This skirt closes the long side of a table-top machine's base and hides its feet; 40 are needed a year, for dry rooms, and it bears only knocks and wiping. Measured from the table and the frame's front end, the side is a flat aluminium face 260 mm long, from 8 to 48 mm high, with two lengthwise slots at 18 and 38 mm. Each slot is 6.2 mm wide and 6.1 mm deep, with lips 1.8 mm thick and a wider channel behind them; recesses of 9 mm diameter for screws interrupt both slots at 10 and 250 mm, a 5 mm plate closes the frame's rear end, and the slots' ends are already shut when the skirt goes on.

With the slots' ends shut, no nut can be slid in behind the skirt, so it has to hold by itself from the front. I give it six catches, three in each slot, that snap behind the lips. Each has a 6 mm root that fills the slot and two arms 12 mm long and 1.8 mm thick. Their barbs reach 0.5 mm past the slot's edge, which strains the arms by 1 to 2% on the way in. The outer catches start at 14.5 and 245.5 mm, right at the edges of the screw recesses.

The arms hang free, 0.7 mm off the skirt. Powder printing in PA12 makes that gap without supports, and the nylon is tough enough to snap. The skirt is 3 mm thick and runs from 2 mm above the table to the frame's top. At the rear it goes 3 mm past the frame, over the edge of the end plate.

CAD program (CadQuery, mm):

```python
"""Near cover. A skirt whose back lies on y = 0. It snaps into the rail's slots, between the heads of the rail screws."""

import cadquery as cq

RAIL_W = 20
RAIL_H = 40
SLOT_W = 6.2
SLOT_LIP = 1.8
CORES = (-RAIL_W / 2, RAIL_W / 2)
RAIL_SINK_D = 9
BASE_L = 260
FOOT_H = 8
RAIL_Z = FOOT_H + RAIL_H / 2
TOP = FOOT_H + RAIL_H
CROSS_X = (RAIL_W / 2, BASE_L - RAIL_W / 2)
COVER_T, SKIRT_Z, SIDE_COVER_X = 3, 2, 4
CATCH_ROOT, CATCH_ARM, CATCH_T, CATCH_W, CATCH_DEPTH, CATCH_GAP = 6, 12, 1.8, SLOT_W - 0.1, 4.2, 0.7
BARB, BARB_L, BARB_PLAY = 0.5, 4, 0.2
CATCHES = [(CROSS_X[0] + RAIL_SINK_D / 2, 1), (BASE_L / 2, -1), (CROSS_X[1] - RAIL_SINK_D / 2, -1)]  # start of the root, and way of the arms


def make_catch():
    """A root that stands in the rail's slot, and two springy arms along it, whose barbs snap behind the lips."""
    side, crest, ledge = CATCH_W / 2, SLOT_W / 2 + BARB, SLOT_LIP + BARB_PLAY
    barb = (
        cq.Workplane("YZ", origin=(CATCH_ROOT + CATCH_ARM, 0, 0))
        .polyline([(ledge, side), (CATCH_DEPTH, side), (ledge + BARB, crest), (ledge, crest)])
        .close()
        .extrude(-BARB_L)
    )
    return (
        cq.Workplane()
        .box(CATCH_ROOT, CATCH_DEPTH, CATCH_W, centered=(False, False, True))
        .pushPoints([(CATCH_ROOT, CATCH_GAP, s * (CATCH_W - CATCH_T) / 2) for s in (-1, 1)])
        .box(CATCH_ARM, CATCH_DEPTH - CATCH_GAP, CATCH_T, centered=(False, False, True))
        .union(barb)
        .union(barb.mirror("XY"))
    )


part = (
    cq.Workplane(origin=(SIDE_COVER_X, -COVER_T, SKIRT_Z))
    .box(BASE_L + COVER_T - SIDE_COVER_X, COVER_T, TOP - SKIRT_Z, centered=False)
    .faces("<Y")
    .edges()
    .chamfer(0.5)
)
catch = make_catch()
for x, way in CATCHES:
    turned = catch if way > 0 else catch.rotate((0, 0, 0), (0, 1, 0), 180)
    for c in CORES:
        part = part.union(turned.translate((x, 0, RAIL_Z + c)))

result = part
```
